Design the nut that draws a robot's wheel axle tight in its suspension arm.

The arm is aluminium, with a 17 mm bore and a keyway that reaches 10.8 mm from the axis. From its inboard face, our datum, the axle's M16 × 1.5 thread stands out 12 mm. A cable leaves through the hollow axle, and its moulded plug, 13 mm across, must pass through the nut.

Room: the chassis wall is 34 mm inboard. A strut's eye, 22 mm across, sits with its centre 32 mm from the axle; it is fitted after the nut, so an open spanner has free access from the side until then. The cable and its plug keep a plain socket off.

A side knock on the wheel pulls the axle with 600 N and bends it with 90 N m. The place is wet, salty and shaken. Thread lock is allowed. Quantity: 240 a year.

A standard M16 nut would hold the pull, but its narrow face would press on soft aluminium beside an open keyway. This one is 36 mm across, with a seating face of 35 mm. If that face took all the bending, 90 N m / 4,000 mm³ would add 23 MPa to its pressure.

The radius of 18 mm leaves 3 mm to the strut's eye. A hexagon of 32 mm across flats is milled on the outer 8 mm only; the 7 mm next to the arm stay round, as a built-in washer. The nut is 15 mm long, so it uses all the thread that stands out and ends 3 mm past the axle. It has no locking feature of its own, so it is set with thread lock against the shaking.

The thread's core, about 14.4 mm, lets the 13 mm plug through. Stainless 303 turns and taps well and needs no plating that a spanner could chip. Both rims are chamfered.

The model, in build123d:

```python
"""Axle nut."""

from build123d import *

AXLE_THREAD = 16
NUT_D = 36
NUT_FLATS = 32
NUT_L = 15


def turned(profile):
    """The half section (radius, z) of a turned piece."""
    with BuildSketch(Plane.XZ) as section:
        Polygon(*profile, align=None)
    return section.sketch


NUT_PROFILE = [(AXLE_THREAD / 2, -NUT_L), (NUT_D / 2 - 1.5, -NUT_L), (NUT_D / 2, 1.5 - NUT_L), (NUT_D / 2, -0.5), (NUT_D / 2 - 0.5, 0), (AXLE_THREAD / 2, 0)]
NUT_FLAT_L = 8

with BuildPart() as nut:
    revolve(turned(NUT_PROFILE), Axis.Z)
    with BuildSketch(Plane.XY.offset(-NUT_L)):
        Circle(NUT_D)
        RegularPolygon(NUT_FLATS / 2, 6, major_radius=False, mode=Mode.SUBTRACT)
    extrude(amount=NUT_FLAT_L, mode=Mode.SUBTRACT)

result = nut.part
```
